- Carries the valves between a pump's three cups and its cover; 20,000 a year.
- Datum: cup-side face, pump axis. The pump is 27.2 across.
- Cup mouths: 9.2, at radius 7.2, at 110°, 230°, 350°. Piston rims rise to 0.35 from the face at radius 8.7.
- Inlet umbrellas, cup side, one a cup at radius 8.5: 6 across, 0.6 high, stem 1.6, grip 1.2.
- Outlet umbrella, cover side, central: 8.2 across, stem 1.6, grip 1.6.
- Cover: 8.7 pressure chamber inside a 10 × 1 O-ring; intake chamber from radius 7.2 to 12.1.
- Screws of 1.7 at radius 11.5, at 50°, 170°, 290°; 1.5 air passages at radius 8.6, same angles; 1.6 pegs at radius 11.15, 14.5° either side of the screws.
- Pressure 0.8 bar.

The valves seal on this plate, so it needs smooth faces and many small true holes: an ABS moulding with polished seats. The outlet valve's grip sets its thickness at 1.6.

The inlet valves are the tight spot. An umbrella 0.6 high would meet a piston rim that comes within 0.35. Their seats, 6.6 across, are therefore sunk by 0.4, which leaves 0.15 even if the rubber were rigid, and the 1.2 of plate that their stems grip.

Each cup has two 1 mm inlet ports, 1.9 either side of the stem, and one outlet port at radius 3.1, just inside the cup's mouth. The umbrellas lap these ports by 0.6 and 0.5.

Stem holes are 1.4, so that the 1.6 stems plug them, with a 0.3 cone to lead the bead in. Peg holes have 0.15 of play; screw holes are 1.9.

The model, in build123d:

```python
"""Valve plate."""

from build123d import *

LOW = (Align.CENTER, Align.CENTER, Align.MIN)
PUMP_D = 27.2
VALVE_PLATE_T = 1.6
HEAD_SCREW_R = 11.5
HEAD_SCREW_ANGLE = 50
HEAD_HOLE = 1.9
PEG_D = 1.6
PEG_R = 11.15
PEG_ANGLE = 14.5
PEG_PLAY = 0.15
TRANSFER_R = 8.6
TRANSFER_D = 1.5
CUP_R = 7.2
CUP_ANGLE = HEAD_SCREW_ANGLE + 60
INLET_R = 8.5
INLET_PORT_Y = 1.9
OUTLET_R = 3.1
PORT_D = 1
INLET_SEAT_D, INLET_SINK = 6.6, 0.4  # the sunk seats keep the inlet valves 0.7 clear of the pistons, whose rims the folds draw down
VALVE_HOLE = 1.4
VALVE_CONE = 0.3


def at_screws(radius=HEAD_SCREW_R, turn=0):
    return PolarLocations(radius, 3, HEAD_SCREW_ANGLE + turn)


def at_cups(radius=CUP_R):
    return PolarLocations(radius, 3, CUP_ANGLE)


with BuildPart() as plate:
    with BuildSketch():
        Circle(PUMP_D / 2)
        with at_screws():
            Circle(HEAD_HOLE / 2, mode=Mode.SUBTRACT)
        with at_screws(TRANSFER_R):
            Circle(TRANSFER_D / 2, mode=Mode.SUBTRACT)
        for turn in (-PEG_ANGLE, PEG_ANGLE):
            with at_screws(PEG_R, turn):
                Circle((PEG_D + PEG_PLAY) / 2, mode=Mode.SUBTRACT)
        with at_cups(INLET_R), Locations((0, -INLET_PORT_Y), (0, INLET_PORT_Y)):
            Circle(PORT_D / 2, mode=Mode.SUBTRACT)
        with at_cups(OUTLET_R):
            Circle(PORT_D / 2, mode=Mode.SUBTRACT)
    extrude(amount=VALVE_PLATE_T)
    with at_cups(INLET_R):
        Cylinder(INLET_SEAT_D / 2, INLET_SINK, align=LOW, mode=Mode.SUBTRACT)
    with Locations(Pos(0, 0, VALVE_PLATE_T), *[place * Location((0, 0, INLET_SINK), (180, 0, 0)) for place in at_cups(INLET_R).local_locations]):
        CounterSinkHole(VALVE_HOLE / 2, VALVE_HOLE / 2 + VALVE_CONE, VALVE_PLATE_T, 90)

result = plate.part
```
